A sweeping head floats up and down on a hinge pin. Two ears, one on each edge of its steel arm, join arm and pin; this is one ear. Datum: pin axis, x outward along the arm, y up.

- Pin: ø12, free to turn in assembly.
- Arm: strip 6 thick, 38.4 wide. Its upper face lies at y −3.2 from x 16 to 62, then it bends down, outer radius 15, outer face at x 62. That riser needs bracing.
- Fixed cheek in the ear's own plane: level lower edge at y 17.8, from x −48 to 32. The ear must stop against it when the head has dropped 10° and when it has risen 25°.
- Load: 42 N sideways, 124 mm out from the pin.
- Dust and damp floors.
- 80 a year.

The ear lies in the cheek's plane, so its own upper edge can be the stop and no extra piece is needed. I cut two flats into that edge, 5.5 and 11 mm long. One is tilted by 10° and the other by 25°, so each lies flat against the cheek at its end of the float instead of hitting with a corner.

The sideways load makes 42 × 0.124 = 5.2 N·m. Over ears 42 mm apart that is about 125 N each, so 4 mm S235 is ample. It is laser cut and welded along the strip's edge, and its outer corner follows the arm's 15 mm bend. A gusset runs 44 mm down the riser, narrowing to 12 mm at its foot, and braces it.

The 12.2 mm pin hole is drilled after welding, in line with the other ear, because welding would pull two finished holes apart. About 5 mm of metal remains above it. Zinc plating follows.

The model, in CadQuery:

```python
"""Arm ear. Origin on the hinge pin's axis, x outward along the arm, y up. The two ears hinge the arm there, and brace its riser."""

import math
import cadquery as cq

SHEET_T, POST_T, PLATE_T, THICK_T = 2, 3, 4, 6
BEND_R = {SHEET_T: 2, POST_T: 3, PLATE_T: 5, THICK_T: 9}  # inner radius for each thickness
PIN_D = 12
ARM_Z = 140
ARM_DROP = 10
ARM_RISE = 25
ARM_RISER = 74
SWING_AT = (6, 208)
SWING_L = 60
SWING_STOP = 30
SWING_STOP_HOLE = 24
SWING_LEAN = 2 * math.degrees(math.asin((SWING_STOP_HOLE - PIN_D) / 4 / SWING_STOP))  # at rest, the link that carries the hinge pin leans outward by this many degrees
SWING_END = (SWING_L * math.sin(math.radians(SWING_LEAN)), -SWING_L * math.cos(math.radians(SWING_LEAN)))
SWING_EYE = 12
ARM_PIN_HOLE = 12.2
FORK_LOW_Z = 167
EAR_LANDS, EAR_LOW_Z = ((-26, -17), (22, 33)), 102  # an ear's two lands meet the cheek's lower edge at the ends of the float


def spot(x, y, turn):
    c, s = math.cos(math.radians(turn)), math.sin(math.radians(turn))
    return x * c - y * s, x * s + y * c


def corners(*points):
    """Selects the upright edges at these points of the outline."""
    first, second = [cq.selectors.NearestToPointSelector((x, y, 0)) for x, y in points]
    return first + second


out, up = SWING_AT[0] + SWING_END[0], SWING_AT[1] + SWING_END[1]
lands = [spot(along, FORK_LOW_Z - up, turn) for turn, land in zip((ARM_DROP, -ARM_RISE), EAR_LANDS) for along in land]
front, top, low = ARM_RISER + THICK_T - out, ARM_Z + THICK_T - up, EAR_LOW_Z - up
heel = (-SWING_EYE / 2, -SWING_EYE - 1)

ear = (
    cq.Workplane("XY", origin=(0, 0, -PLATE_T / 2))
    .polyline([*lands, (front, top), (front, low), (front - 2 * THICK_T, low), heel])
    .close()
    .extrude(PLATE_T)
    .edges(corners((front, top), heel))
    .fillet(BEND_R[THICK_T] + THICK_T)
    .edges(corners(lands[0], (front, low)))
    .fillet(2)
    .faces(">Z")
    .workplane(origin=(0, 0, 0))
    .hole(ARM_PIN_HOLE)
)

result = ear
```
